A folded sheet cover, 312 mm high and 2 mm thick, stands over electronics on a rocket vehicle's deck. Four M6 rods rise from the deck through its top, and a nut on each draws it down with about 2 kN. Something round each rod has to take that force, or the top will buckle. The nearest electronics box stands 11 mm from a rod's axis. Expect strong vibration. Four a year, as light as is sensible.

The piece stands between the deck and the underside of the cover's top, so its length is 312 - 2 = 310 mm. Plain 6061 tube sawn to length is all that needs.

I use 12 mm tube with a 2.5 mm wall. The 7 mm bore slips over the M6 rod with 0.5 mm all round, and the outside keeps 5 mm from the nearest box. The section is 75 mm², so 2 kN gives 27 MPa. A column this slender could bow, but it buckles at π² x 69,000 x 900 / 310² = 6.4 kN with hinged ends, three times the load. The ends must be sawn square so that the nut's force stays central.

CAD program (build123d, mm):

```python
"""Avionics spacer."""

from build123d import *

SHEET_T = 2
SPACER_D, SPACER_WALL = 12, 2.5  # the tie rods clamp through these tubes
AVIONICS_H = 312


def half_section(points):
    """A turned piece's half section through (radius, z) points."""
    return Plane.XZ * Face(Wire.make_polygon(points))


def rod(*steps, bore=0):
    """A round body through (diameter, from z, to z) steps."""
    with BuildPart() as piece:
        outside = [point for d, low, high in steps for point in ((d / 2, low), (d / 2, high))]
        revolve(half_section([(bore / 2, steps[0][1]), *outside, (bore / 2, steps[-1][2])]), Axis.Z)
    return piece.part


result = rod((SPACER_D, 0, AVIONICS_H - SHEET_T), bore=SPACER_D - 2 * SPACER_WALL)
```
